Design the sheet for a motor core that stands still inside a ring of 30 magnets. The finished pack is 22 mm high. Radii are from the motor's axis, angles from the centre of one slot.

- The magnets stand edge to edge, and their faces come in to radius 44.77. Peak field in the gap is about 1.0 T, at 62.5 Hz.
- Inside: a knurled carrier rim 52.06 mm across, onto which the pack is pressed, with a slot at 0 degrees, 4.0 wide, its floor at radius 24.7. Torque is 8 N m.
- Winding: 27 coils, one to a tooth, each of 20 turns of 0.85 mm wire.
- Three sensors, 4.1 wide and 1.5 deep, sit at the rim at 0 and ±40 degrees, facing the magnets.
- End plates locate by three 1.5 mm pegs at radius 29, at 60, 180 and 300 degrees.

Packs needed: 10,000 a year. Sheets must stay together while being handled.

At 62.5 Hz eddy losses are low, so 0.5 mm M400-50A is thin enough, and 44 sheets make the 22 mm. That is 440,000 sheets a year, which suits a progressive die.

The outside radius of 44.3 leaves a 0.47 mm gap. A pole is 9.28 mm wide there. With the magnets edge to edge the field is nearly flat across it, with a mean of about 0.85 T, which would put 0.85 × 9.28 / 4.4 = 1.8 T in a tooth 4.4 mm wide. That is past the knee of M400-50A, so the teeth saturate and settle near 1.7 T. There the steel takes about 8,000 A/m, or 110 A over a tooth's 13.5 mm, against some 2,300 A from a magnet. The gap loses about 5% of its field, and the motor needs at least 5% more current for its 8 N m. The ring behind the slots is 3.3 mm and carries half a pole's flux, about 1.1 T.

Slot mouths are 2 mm, enough for the wire to enter. The three at the sensors open to 4.4 mm.

A tab 3.9 mm wide takes the torque. The peg holes are 1.8 mm, so moulded pegs with some scatter still enter. Nine half-sheared pegs, 2 mm across and 0.25 high, lock each sheet to the next. They lie on tooth centres, with 1.2 mm of steel on each side. If every sheet had pegs, each pack would also lock to the next one in the die. So in one sheet of every 44, the end one whose pegs would stand out of the pack, the die punches nine 2 mm holes right through instead. The next sheet's pegs hold in these holes as they do in the pits. The program builds this sheet as `end_sheet`, and the other 43 as `result`.

The model, in build123d:

```python
"""Lamination."""

from functools import cache
from math import cos, radians, sin, tan
from build123d import *

TEETH = 27
SHEET_T = 0.5
PITCH = 360 / TEETH
CORE_R, CORE_BORE_R, SLOT_FLOOR, SHOE_AT, TOOTH_W = 44.3, 26, 29.3, 42.8, 4.4
MOUTH_W, HALL_MOUTH_W, HALL_SLOTS = 2, 4.4, (-3, 0, 3)
TAB_W, TAB_H = 3.9, 1.2
PEGS = 3
PEG_HOLE_D = 1.8
PEG_AT = 29
LOCKS, LOCK_D, LOCK_H, LOCK_AT, LOCK_PRESS = 9, 2, 0.25, 33, 0.01  # half-sheared pegs interlock the sheets into one pack
UP = (Align.CENTER, Align.CENTER, Align.MIN)


def polar(r, angle):
    return r * cos(radians(angle)), r * sin(radians(angle))


def outline(points, plane=Plane.XZ):
    """A closed outline through (u, v) or (u, v, corner radius); on the XZ plane u is the radius."""
    with BuildSketch(plane) as sketch:
        Polygon(*[p[:2] for p in points], align=None)
        for u, v, radius in (p for p in points if len(p) > 2):
            fillet(sketch.vertices().sort_by_distance((u, v, 0))[0], radius)
    return sketch.sketch


def on_tooth(u, w):
    """A point u out along the first tooth and w beside its middle, toward the slot on +x."""
    a = radians(PITCH / 2)
    return u * cos(a) + w * sin(a), u * sin(a) - w * cos(a)


HALF_SINE = sin(radians(PITCH / 2))
SLOT_APEX = TOOTH_W / 2 / HALF_SINE
SLOT_ROOT_R = (SLOT_FLOOR - SLOT_APEX) * HALF_SINE / (1 - HALF_SINE)


def slot_outline(mouth):
    """The slot on +x with a mouth of that width, from beyond the rim round its floor and back."""
    corner = on_tooth(SHOE_AT, TOOTH_W / 2)
    lip = (corner[0] + (corner[1] - mouth / 2) * tan(radians(PITCH / 2)), mouth / 2)
    half = [(CORE_R + 1, mouth / 2), lip, (*corner, 0.3)]
    return [*half, (SLOT_APEX, 0, SLOT_ROOT_R), *((p[0], -p[1], *p[2:]) for p in reversed(half))]


def slot_mouth(slot):
    return HALL_MOUTH_W if slot in [s % TEETH for s in HALL_SLOTS] else MOUTH_W


PEG_PLACES = [polar(PEG_AT, 180 + k * 360 / PEGS) for k in range(PEGS)]
LOCK_PLACES = [polar(LOCK_AT, 180 + k * 360 / LOCKS) for k in range(LOCKS)]


@cache
def make_lamination(end=False):
    with BuildPart() as lamination:
        with BuildSketch():
            Circle(CORE_R)
            Circle(CORE_BORE_R, mode=Mode.SUBTRACT)
            with Locations((CORE_BORE_R - TAB_H, 0)):
                RectangleRounded(2 * TAB_H, TAB_W, 0.3, align=(Align.MIN, Align.CENTER))
            slots = {mouth: outline(slot_outline(mouth), Plane.XY) for mouth in (MOUTH_W, HALL_MOUTH_W)}
            add([Rot(0, 0, k * PITCH) * slots[slot_mouth(k)] for k in range(TEETH)], mode=Mode.SUBTRACT)
            with Locations(PEG_PLACES):
                Circle(PEG_HOLE_D / 2, mode=Mode.SUBTRACT)
        extrude(amount=SHEET_T)
        # Interlocks: a pit below, a peg above; the end sheet has holes instead, so that the packs part in the die
        with Locations(LOCK_PLACES):
            Cylinder(LOCK_D / 2, SHEET_T if end else LOCK_H, align=UP, mode=Mode.SUBTRACT)
        if not end:
            with Locations([(*at, SHEET_T) for at in LOCK_PLACES]):
                Cylinder(LOCK_D / 2 + LOCK_PRESS, LOCK_H, align=UP)
    return lamination.part


end_sheet = make_lamination(end=True)         # one in each pack, on the side where the pegs point
result = make_lamination()                    # the other 43
```
